- Floor of a combat robot's scoop. Opponents slide in over it, so the top must be smooth and hard-wearing.
- Datum: middle of the lip's front edge; distances run back and to the robot's left or right.
- Lip: a separate strip on top of this part from 32 to 60 mm back, solid ahead of 32 mm. Eight 4 mm flush rivets, 46 mm back, from 250 mm right to 170 mm left at 60 mm pitch.
- The front left corner is cut off from 176 mm left at the datum line to 267 mm left at 122 mm back.
- Steel frame below: a cross strap from 140 to 184 mm back, with M5 threads at 249 mm right and left (162 back) and 113 left (150 back). Two tongues, 26 mm wide, run forward from the strap to 86 mm back, with M5 threads at 249 and 23 right (99 back). Two side stays, M5 threads 258 mm out, 321 back; they bend upward from 357 mm back.
- Uprights stand 536 mm apart.
- Loads: 216 N on the lip, 440 N in the middle.
- One needed.

Opponents scrape across this face, so I choose phenolic laminate: hard, slippery and stiff, and easily routed from sheet. Steel sheet stiff enough for the job would weigh more.

It is 5 mm thick. With 216 N on the lip, 110 mm ahead of the strap, the bending moment is 23.7 N m. Over the 534 mm width that is about 11 MPa, a small part of what the laminate bears.

The panel runs from 32 to 357 mm behind the lip's edge, so it butts against the solid part of the lip and stops where the stays turn up. Its width leaves 1 mm to each upright. The left corner follows the given cut.

The five strap holes have 11.7 mm countersinks for dimpled washers, which spread the screws' pull on the laminate. The two stay holes are countersunk for bare heads. The rivet holes are countersunk from below, so no rivet heads hang under the scoop.

CAD program (build123d, mm):

```python
"""Scoop panel."""

from build123d import *

LEFT, RIGHT = 1, -1
SIDES = (LEFT, RIGHT)
CLEAR = {3.5: 4.0, 4: 4.5, 4.2: 4.5, 5: 5.5, 6: 6.6, 8: 9.0}
DIMPLE_T = 0.6
DIMPLE_SINK = 11.7
RIVET_HOLE = 4.1
RIVET_HEAD = 7
TUBE = 20
PIVOT_Y, PIVOT_Z = -352, 188
DROOP = 3  # the arms lie this far under level when the lip is down
ARM_X = 278
ARM_L = 405
ARM_IN = ARM_X - TUBE / 2
STRUT_U, PANEL_W = ARM_L - TUBE / 2, -156.5
PANEL_HALF, PANEL_REAR, PANEL_T = 267, 200, 5
LIP_U, LIP_W, LIP_T = 557, 60, 10
LIP_LAP = 28
CORNER_U, CORNER_X = 435, 176  # the ends of the cut across the left corner
PANEL_BOLT_X = PANEL_HALF - 18
TONGUE_U = 458
TONGUE_X = (-PANEL_BOLT_X, -23)
STAY_W = 20


def within(frame, places):
    """Places in the robot, as the piece that stands at frame sees them."""
    return [frame.inverse() * place for place in places]


def under(places, depth):
    return [place * Pos(0, 0, -depth) for place in places]


def beyond(places, grip):
    """The far ends of rivets with this grip, facing outward."""
    return [place * Pos(0, 0, -grip) * Rot(180, 0, 0) for place in places]


SCOOP = Pos(0, PIVOT_Y, PIVOT_Z) * Rot(DROOP, 0, 0)
PANEL_AT = SCOOP * Pos(0, -LIP_U, PANEL_W)
PANEL_BOLTS = [
    SCOOP * Pos(x, -u, PANEL_W + PANEL_T + DIMPLE_T)
    for x, u in ((-PANEL_BOLT_X, STRUT_U), (113, STRUT_U + 12), (PANEL_BOLT_X, STRUT_U), *[(x, TONGUE_U) for x in TONGUE_X])
]
STAY_SCREWS = [SCOOP * Pos(side * (ARM_IN - STAY_W / 2), -PANEL_REAR - 36, PANEL_W + PANEL_T) for side in SIDES]
LIP_RIVETS = [PANEL_AT * Pos(x, LIP_W - LIP_LAP / 2, LIP_T) for x in range(-250, 200, 60)]
BELOW = (Align.CENTER, Align.CENTER, Align.MAX)


def drill(places, d, depth):
    """Holes down the -z of each place."""
    with Locations(*places):
        Cylinder(d / 2, depth, align=BELOW, mode=Mode.SUBTRACT)


def clearance(places, d, depth):
    drill(places, CLEAR[d], depth)


def countersink(places, d, depth, head):
    clearance(places, d, depth)
    with Locations(*places):
        Cone(CLEAR[d] / 2, head / 2, (head - CLEAR[d]) / 2, align=BELOW, mode=Mode.SUBTRACT)


def rivet_sink(places):
    with Locations(*places):
        Cone(RIVET_HOLE / 2, RIVET_HEAD / 2, (RIVET_HEAD - RIVET_HOLE) / 2, align=BELOW, mode=Mode.SUBTRACT)


def scoop_outline(front, rear):
    """The strip of the scoop between these two distances from its edge, with the left corner cut off."""
    with BuildSketch() as outline:
        Polygon((-PANEL_HALF, 0), (CORNER_X, 0), (PANEL_HALF, LIP_U - CORNER_U), (PANEL_HALF, LIP_U), (-PANEL_HALF, LIP_U), align=None)
        with Locations((0, (front + rear) / 2)):
            Rectangle(2 * PANEL_HALF, rear - front, mode=Mode.INTERSECT)
    return outline.sketch


with BuildPart() as panel:
    extrude(scoop_outline(LIP_W - LIP_LAP, LIP_U - PANEL_REAR), PANEL_T)
    countersink(within(PANEL_AT, under(PANEL_BOLTS, DIMPLE_T)), 5, PANEL_T, DIMPLE_SINK)
    countersink(within(PANEL_AT, STAY_SCREWS), 5, PANEL_T, 11.2)
    drill(within(PANEL_AT, LIP_RIVETS), RIVET_HOLE, LIP_T)
    rivet_sink(within(PANEL_AT, beyond(LIP_RIVETS, LIP_T)))

result = panel.part
```
